This is the visible outer half of a toy dinosaur's left leg, foot included. The leg does not move. It hides the body's side and catches the toy if it leans.

Positions are y forward and z up from the floor; depth is measured from the leg's parting plane.
- The inner half closes against the parting plane. Its inside floor lies 5.3 mm toward the body, with two locating rings of 5.65 mm bore at (y 27, z 64) and (27, 42).
- At each ring a 2.6 mm tapping screw comes from inside the body and ends at the parting plane; its last 2.1 mm is a tapered point.
- Room: up to 20 mm outward, and at least 2 mm clear of the floor.
- Load: a child pulls the foot outward with 50 N at z = 15. The leg bears on the body up to z = 68.

Yearly need: 100,000.

A pull at the foot levers the leg about the top of its seat, 53 mm higher. That puts about 100 N into the lower screw, so the screws need real thread inside a thin sculpted skin.

I mould the half in ABS with a 1.7 mm wall, drawn sideways off the parting plane. Two hollow bosses run from the outer wall across that plane to the inner half's floor, 5.3 mm beyond. Their 5.4 mm tips enter the rings and line up the two halves. A 2.1 mm pilot hole lets each screw cut its own thread, at full depth over about 2.9 mm, which gives 100 / (π × 2.6 × 2.9) = 4.2 MPa in shear.

The bosses thicken toward the wall, for draft and for a stronger root. Thigh, calf, spurs, foot and toes are one moulding, so no joint crosses the ankle where the pull bends it. The sole stays about 4 mm off the floor: clear in normal running, near enough to catch a lean.

CAD program (FreeCAD, mm):

```python
"""Left leg."""

import math
import FreeCAD as App
import Part
from FreeCAD import Vector

WALL = 1.7
LEAN = 0.035  # draft of a skin at its parting line
LEG_X, LEG_SEAT = 47, 40  # parting plane and inner face of a leg
SHANK = (  # two half sizes in x: toward the body, outward
    (0, 27, 53.5, (26, 12.2), 23.5, 27, 4, 2.3, 1),  # thigh
    (0, 28, 52, (8, 14.2), 18, 20, 0, 2, 5),  # swell of the thigh
    (0, 20, 34, (12, 11), 12, 12, 0, 2.2, 10),  # calf
    (0, 9, 34, 5, 7.5, 5, 10, 2, 7),  # hock spur
    (0, 12, 53, (6, 4.5), 9.5, 16, 0, 2, 3),  # hamstring
)
LIMB_FOLDS = ((0, 14, 76, 11, 0.2), (0, 6, 43, 6, 0.12), (10, 15, 36, 7, 0.15), (0, 36, 112, 6, 0.1))  # on the hip, behind the knee and on the calf; the last lies above the leg and leaves no mark on it
LIMB_HIDE = (LIMB_FOLDS, (((5, 10, 70), (5, 5.5, 52), 1.8, -0.5),))  # the crease beside the hamstring
SHANK_SPINE = ((31, 60, -110, -87, 9), (30, 59, -110, -40, 7), (28, 57, -112, 0, 8), (23, 44, -125, 0, 7), (15, 36, -150, 0, 5), (7, 34, -168, 0, 6), (6.5, 33.8, -170, 85, 0))
FOOT = (
    (0, 31, 15, (9, 14.3), 21, 11, 0, 2.7, 1),  # foot
    (0, 24, 23, (5.5, 11.8), 10, 11, 0, 2.2, 8),  # ankle
    (0, 11, 14, (6.5, 5.5), 8, 5.5, 14, 2, 8),  # heel
    (0, 4, 12, (4.5, 3.4), 5.2, 3.4, 14, 2, 5),  # heel spur
    (0, 47, 11, (8, 12), 9, 6, 0, 2.4, 7),  # outer toes
    (0, 55, 10, 4.5, 9, 4.5, -12, 2, 5),  # middle toe
)
FOOT_SPINE = ((3.5, 12, 12, -85, 6), (4, 12.2, 12, 0, 5), (13, 14.5, 14, 0, 8), (23, 19, 4, 0, 10), (34, 17, -10, 0, 7), (48, 11, -8, 0, 6), (59, 9.2, -10, 0, 6), (59.5, 9, -10, 85, 0))
DRAFT, LEAST_DRAFT = 0.7, 0.55
PILOT = 2.1
BOSS = 5.4
LEAD_IN = 0.3
LEG_FIX = (LEG_X, LEG_SEAT, ((27, 64), (27, 42)))


def depth(masses, point):
    """How far a point lies outside the blend of the masses."""
    d = None
    for x, y, z, a, b, c, tilt, n, blend in masses:
        sin, cos = math.sin(math.radians(tilt)), math.cos(math.radians(tilt))
        dx, dy, dz = point[0] - x, point[1] - y, point[2] - z
        a = a[dx > 0] if isinstance(a, tuple) else a
        u, v, w = abs(dx) / a + 1e-9, abs(dy * cos + dz * sin) / b, abs(dz * cos - dy * sin) / c
        r = (u**n + v**n + w**n) ** (1 / n)
        e = (r - 1) / math.hypot((u / r) ** (n - 1) / a, (v / r) ** (n - 1) / b, (w / r) ** (n - 1) / c)
        way, k = math.copysign(1, blend), abs(blend)
        d = e if d is None else way * (min(way * d, e) - max(1 - abs(way * d - e) / k, 0) ** 3 * k / 6)
    return d + LEAN * abs(point[0])


def reach(masses, start, way, inset, r=2.0):
    """How far it is from a point inside, along a unit vector, to the face that lies inset under the skin."""
    low, high, step = 0.0, 120.0, math.copysign(0.01, way[0])
    for _ in range(40):
        p = [s + w * r for s, w in zip(start, way)]
        d = depth(masses, p)
        slope = [(depth(masses, [v + step * (i == k) for k, v in enumerate(p)]) - d) / step for i in range(3)]
        miss = d + inset * min(max(math.hypot(*slope), 0.6), 1.1)
        if abs(miss) < 0.002:
            break
        low, high = (low, r) if miss > 0 else (r, high)
        r -= miss / max(sum(s * w for s, w in zip(slope, way)), 0.3)
        r = r if low < r < high else (low + high) / 2
    return r


def relief(hide, spot, section):
    """How far the hide stands over the plain skin at a spot of that section."""
    folds, ridges = hide

    def fade(at, size):
        return math.exp(-(((spot - at).Length / size) ** 2))

    height = sum((-1) ** section * h * fade(Vector(*at), size) for *at, size, h in folds)
    crests = [0.0]
    for start, end, size, h in ridges:
        start, end = Vector(*start), Vector(*end)
        run = end - start
        crests.append(h * fade(start + run * min(max((spot - start).dot(run) / run.dot(run), 0), 1), size))
    return height + max(crests, key=abs)


def skin(masses, spine, inset=0.0, hide=((), ()), columns=24):
    """The solid half of a skin, on one side of x = 0, lofted through its sections."""
    stations = [[u + (v - u) * i / a[4] for u, v in zip(a[:4], b)] for a, b in zip(spine, spine[1:]) for i in range(a[4])] + [spine[-1][:4]]
    for _ in range(2):
        stations[1:-1] = [[(a + 2 * b + c) / 4 for a, b, c in zip(*three)] for three in zip(stations, stations[1:], stations[2:])]
    sections = []
    for k, (y, z, heading, cone) in enumerate(stations):
        start = Vector(0, y, z)
        ahead = Vector(0, math.cos(math.radians(heading)), math.sin(math.radians(heading)))
        section, r = [], 2.0
        for j in range(columns + 1):
            turn = math.pi * j / columns
            across = Vector(1, 0, 0).cross(ahead) * math.cos(turn) + Vector(math.sin(turn) * (j < columns), 0, 0)
            way = across * math.cos(math.radians(cone)) + ahead * math.sin(math.radians(cone))
            r = reach(masses, tuple(start), tuple(way), inset, r)
            section.append(start + way * (r + (0 if inset else relief(hide, start + way * r, k))))
        sections.append(section)
    for section in (sections[0], sections[-1]):  # each end closes in a small flat
        first, chord = section[0], (section[-1] - section[0]).normalize()
        section[:] = [first + chord * (p - first).dot(chord) + Vector(p.x, 0, 0) for p in section]
    surface = Part.BSplineSurface()
    surface.interpolate(sections)
    face = surface.toShape()
    *ends, back, front = sorted(face.Edges, key=lambda e: e.Length)
    chords = [Part.makeLine(e.Vertexes[0].Point, e.Vertexes[-1].Point) for e in ends]
    flats = [Part.Face(Part.Wire([end, chord])) for end, chord in zip(ends, chords)]
    base = Part.Face(Part.Wire([back, chords[0], front, chords[1]]))
    shell = Part.makeCompound([face, *flats, base])
    shell.sewShape()
    return Part.makeSolid(shell)


def post(d, x0, x1, at, draft=DRAFT):
    """A round feature along x, d across at x0, that narrows toward x1 (a negative draft widens it)."""
    h = x1 - x0
    return Part.makeCone(d / 2, d / 2 - h * math.tan(math.radians(draft)), h, Vector(x0, *at), Vector(1, 0, 0))


def boss(d, tip, root, at):
    return post(d, tip, root, at, -DRAFT)


def pilot(mouth, bottom, at):
    """The hole in which a screw forms its own thread, with a lead-in at its mouth."""
    lead_in = Part.makeCone(PILOT / 2 + LEAD_IN, PILOT / 2, LEAD_IN, Vector(mouth, *at), Vector(1, 0, 0))
    return lead_in.fuse(post(PILOT, mouth + LEAD_IN, bottom, at, LEAST_DRAFT))


def limb_skin(inset):
    shank = skin(SHANK, SHANK_SPINE, inset, LIMB_HIDE, 24 if inset else 36)
    return shank.fuse(skin(FOOT, FOOT_SPINE, inset)).removeSplitter()


x, seat, screws = LEG_FIX
tip = seat - x + WALL
bosses = [boss(BOSS, tip, 20, at).cut(pilot(tip, 20, at)) for at in screws]

# space in which the bosses reach across to the inner half
ys, zs = [at[0] for at in screws], [at[1] for at in screws]
space = Part.makeBox(
    1 - tip,
    max(ys) - min(ys) + 2 * BOSS,
    max(zs) - min(zs) + 2 * BOSS,
    Vector(tip - 1, min(ys) - BOSS, min(zs) - BOSS),
)

hollow = limb_skin(WALL).fuse(space)
for b in bosses:
    hollow = hollow.cut(b)
leg = limb_skin(0.0).fuse(space).cut(hollow).removeSplitter()

result = leg.mirror(Vector(0, 0, 0), Vector(1, 0, 0))
Part.show(result)
```
